- Datum: motor axis at the plate's underside; mm, heights up.
- Closes the top of a positioning head's base, carries the motor and takes the screw's thrust.
- Base: 88.9 wide, back 25.4 behind the axis; M3 threads at x ±38.1, 19.05 behind and 3.1 ahead.
- Motor: 35 square, pilot 22 x 2, M3 on a 26 square, 4 deep. Shaft 5 across, 24 long; its tip must stay above -5.1, where the lead screw ends.
- Coupling, 14 across, top at 2.9. On it a thrust bearing 12 x 4, self-centring, 370 N in a stall.
- Two 4 mm springs, x ±20.6, 3 behind, 13 N each, hang on 2 x 10 pins centred at 17.35.
- Connector housing beside the motor: M3 screws at x 23.7, 13.5 ahead and behind, enter 5.1.
- Wires rise at x 24, 9.1 behind, in a 3.4 way.
- Room: 19.1 ahead of the axis. 60 a year.

The shaft sets the thickness. At 19.05 its tip lies at 19.05 - 24 = -4.95, which is 0.15 clear of the lead screw. I mill the plate from 6061-T6, 88.9 x 44.45, and anodise it.

- The thrust bearing's seat is 13 across, so the ring has 0.5 all round and can centre itself. Its floor is at 2.9 + 4 = 6.9, with 9.65 of metal up to the motor's pilot seat.
- The pilot seat is bored 22.05, because it locates the motor; the bearing's seat needs only a counterbore.
- A 16 mm opening below clears the coupling by 1.
- Motor screws go in from below, sunk 6.5, so an M3 x 16 enters the motor by 3.45.
- The springs come up through 4.5 holes. Slots 2.7 deep across them hold the pins at 17.35, and the pull keeps them there.
- The four base screws are sunk 3.1. A 3.4 hole continues the wire way.

The model, in FreeCAD:

```python
"""Motor plate."""

import FreeCAD as App
import Part
from FreeCAD import Vector

M3_D, M3_PITCH, M3_CORE, M3_CLEAR = 3, 0.5, 2.5, 3.4
M3_SINK = (6, 3.1)
TAP_LEAD, RUN_OUT = 2.5, 2  # pitches beyond the full thread: the tap's lead, then plain hole
BASE_W = 88.9
BASE_L = 102.1
CORNER = 10.2
TABLE_X = 38.1
WAY_D, WAY_X, WAY_DEPTH = 3.4, 24, 16.3  # wire way from the base up through the motor plate
AXIS = 25.4  # depth of the screw's axis
PLATE_D, PLATE_T = 44.45, 19.05
PLATE_SCREWS = [(x, depth) for x in (-TABLE_X, TABLE_X) for depth in (6.35, 28.5)]
MOTOR_PITCH = 26
MOTOR_SINK, PILOT_SEAT, SHAFT_WAY = 6.5, (22.05, 2.5), 7
THRUST_T = 4
THRUST_SEAT = 13
THRUST_PROUD = 2.5
COUPLING_L = 16
COUPLING_H = 89
COUPLING_ROOM = 16
THRUST_H = COUPLING_H + COUPLING_L
SPRING_X = 20.6
SPRING_DEPTH = 22.4
SPRING_WAY = 4.5
ANCHOR_SLOT = (11.2, 2.5, 2.7)
HOUSING_X = 23.7
HOUSING_PITCH = 27
HOUSING_TAP = 6.5
SIDES = (-1, 1)
UP, DOWN = Vector(0, 0, 1), Vector(0, 0, -1)


def shouldered(width, near, far, corner):
    """A rectangle whose two near corners are cut at 45 degrees."""
    x = width / 2
    return [(corner - x, near), (x - corner, near), (x, near + corner), (x, far), (-x, far), (-x, near + corner)]


PLATE_OUTLINE = shouldered(BASE_W, AXIS - PLATE_D, AXIS, CORNER)
SPRING_WAYS = [(s * SPRING_X, AXIS - SPRING_DEPTH) for s in SIDES]


def tapped(deep, at):
    return [
        Part.makeCylinder(M3_D / 2, deep + TAP_LEAD * M3_PITCH, at, DOWN),
        Part.makeCylinder(M3_CORE / 2, deep + (TAP_LEAD + RUN_OUT) * M3_PITCH, at, DOWN),
    ]


def sunk(clear, sink, at, way=DOWN):
    return [
        Part.makeCylinder(clear / 2, PLATE_T, at, way),
        Part.makeCylinder(sink[0] / 2, sink[1], at, way),
    ]


def slot(length, width, depth, at):
    """A round-ended slot along y, sunk from its centre point."""
    r = width / 2
    y = length / 2 - r
    wire = Part.Wire([
        Part.LineSegment(at + Vector(r, -y, 0), at + Vector(r, y, 0)).toShape(),
        Part.Arc(at + Vector(r, y, 0), at + Vector(0, y + r, 0), at + Vector(-r, y, 0)).toShape(),
        Part.LineSegment(at + Vector(-r, y, 0), at + Vector(-r, -y, 0)).toShape(),
        Part.Arc(at + Vector(-r, -y, 0), at + Vector(0, -y - r, 0), at + Vector(r, -y, 0)).toShape(),
    ])
    return Part.Face(wire).extrude(DOWN * depth)


outline = [Vector(x, y, 0) for x, y in PLATE_OUTLINE]
plate = Part.Face(Part.makePolygon(outline + outline[:1])).extrude(UP * PLATE_T)

cuts = [
    Part.makeCylinder(COUPLING_ROOM / 2, THRUST_H + THRUST_PROUD - BASE_L),
    Part.makeCylinder(THRUST_SEAT / 2, THRUST_H + THRUST_T - BASE_L),
]
for i in SIDES:
    for j in SIDES:
        at = Vector(i * MOTOR_PITCH / 2, j * MOTOR_PITCH / 2, 0)
        cuts += sunk(M3_CLEAR, (M3_SINK[0], MOTOR_SINK), at, UP)
cuts += sunk(SHAFT_WAY, PILOT_SEAT, Vector(0, 0, PLATE_T))
for x, depth in PLATE_SCREWS:
    cuts += sunk(M3_CLEAR, M3_SINK, Vector(x, AXIS - depth, PLATE_T))
for s in SIDES:
    cuts += tapped(HOUSING_TAP, Vector(HOUSING_X, s * HOUSING_PITCH / 2, PLATE_T))
for x, y in SPRING_WAYS:
    cuts.append(Part.makeCylinder(SPRING_WAY / 2, PLATE_T, Vector(x, y, 0)))
    cuts.append(slot(*ANCHOR_SLOT, Vector(x, y, PLATE_T)))
cuts.append(Part.makeCylinder(WAY_D / 2, PLATE_T, Vector(WAY_X, AXIS - WAY_DEPTH, 0)))

for tool in cuts:
    plate = plate.cut(tool)

result = plate.removeSplitter()
Part.show(result)
```
